The back of a robot's wrist reducer is bare: a hub, a rubber end cap and a ring of screw heads. They need a cover against knocks, weld spatter and dirt. It holds no oil, as the end cap does that.

Measure from the reducer's flat rear face, outward positive. This face is a ring from 176 to 240 mm in diameter, with six M6 threads, 12 deep, on a 216 mm circle. Inside it the hub rises 26 mm at 176 across, then slopes to 132 across at 35 mm. Outside and lower down, 24 screw heads of 13 mm stand on a 262 mm circle; their tops are at -10. They sit on the reducer's flange, which is 284 mm across with its face at -18. The housing round them is 286 mm across, and the cover should not overhang it.

Cables and slings may brush past, so avoid edges that catch. 600 robots a year, one each.

A smooth dome sheds slings and cables, and at 600 a year it is simplest as a sand casting over one core. A356 keeps it light at the end of the arm. The wall is 8 mm.

It is 284 mm across, 1 mm inside the housing's edge all round, and rises 47 mm above the reducer's face. The inside follows the hub and clears its sloping edge by about 2.7 mm. Over the ring of screws the rim's underside lies at -7, so it covers them from behind and still passes 3 mm above their heads.

A rim that ended there would fall short from the side: between rim and flange a slot of 11 mm would stay open all round, where spatter gets in and a thin cable or a sling's edge can catch. So the rim's outer edge is carried down to -16 as a lip. The rim is cast with its full wall down to there, and machined to 278 mm inside up to -7. That leaves the lip 3 mm thick at its edge and, with the draft outside, 2.6 mm at its root. The lip passes the screw heads by 1.5 mm, the closest place, and leaves a gap of 2 mm above the flange.

Only six bosses touch the reducer. They stand on the 216 mm circle, well within the flat ring, so the rim needs no machining but for that lip. Each is counterbored to 10 mm above the face. An M6×20 screw then has 10 mm of thread, and its head lies sunk below the dome. After machining, the cover is tumbled and painted.

The model, in CadQuery:

```python
"""Dome cover."""

import cadquery as cq

CHEEK_D = 286
A5_END = 165
DOME_TOP = 212
DOME_CIRCLE = 216

DOME_HEIGHT, DOME_SKIRT = DOME_TOP - A5_END, 16
DOME_LIP = (278, 9)  # inside diameter and height; it reaches down round the heads of the reducer's screws


def outline(points):
    """A closed sketch through corners (u, v) or (u, v, radius)."""
    corners = [p[:2] for p in points]
    sketch = cq.Sketch().polygon([*corners, corners[0]])
    for u, v, radius in (p for p in points if len(p) == 3):
        sketch = sketch.vertices(cq.selectors.NearestToPointSelector((u, v, 0))).fillet(radius).reset()
    return sketch


def dome_cover_casting():
    profile = outline([
        (CHEEK_D / 2 - 9, -DOME_SKIRT),
        (CHEEK_D / 2 - 1, -DOME_SKIRT),
        (CHEEK_D / 2 - 3, 28, 14),
        (70, DOME_HEIGHT, 200),
        (0, DOME_HEIGHT),
        (0, DOME_HEIGHT - 8),
        (69, DOME_HEIGHT - 8, 192),
        (CHEEK_D / 2 - 11, 22, 6),
    ])
    dome = cq.Workplane("XZ").placeSketch(profile).revolve(360, (0, 0, 0), (0, 1, 0))
    boss = cq.Solid.makeCone(8, 10, 33)
    bosses = (
        cq.Workplane("XY")
        .polarArray(DOME_CIRCLE / 2, 0, 360, 6)
        .eachpoint(lambda loc: boss.moved(loc))
    )
    return dome.union(bosses)


# screw holes and counterbores
cover = (
    dome_cover_casting()
    .copyWorkplane(cq.Workplane("XY", origin=(0, 0, DOME_HEIGHT)))
    .polarArray(DOME_CIRCLE / 2, 0, 360, 6)
    .cboreHole(6.6, 12, DOME_HEIGHT - 10)
)

# inside of the lip
lip = cq.Workplane("XY", origin=(0, 0, -DOME_SKIRT)).circle(DOME_LIP[0] / 2).extrude(DOME_LIP[1])

result = cover.cut(lip)
```
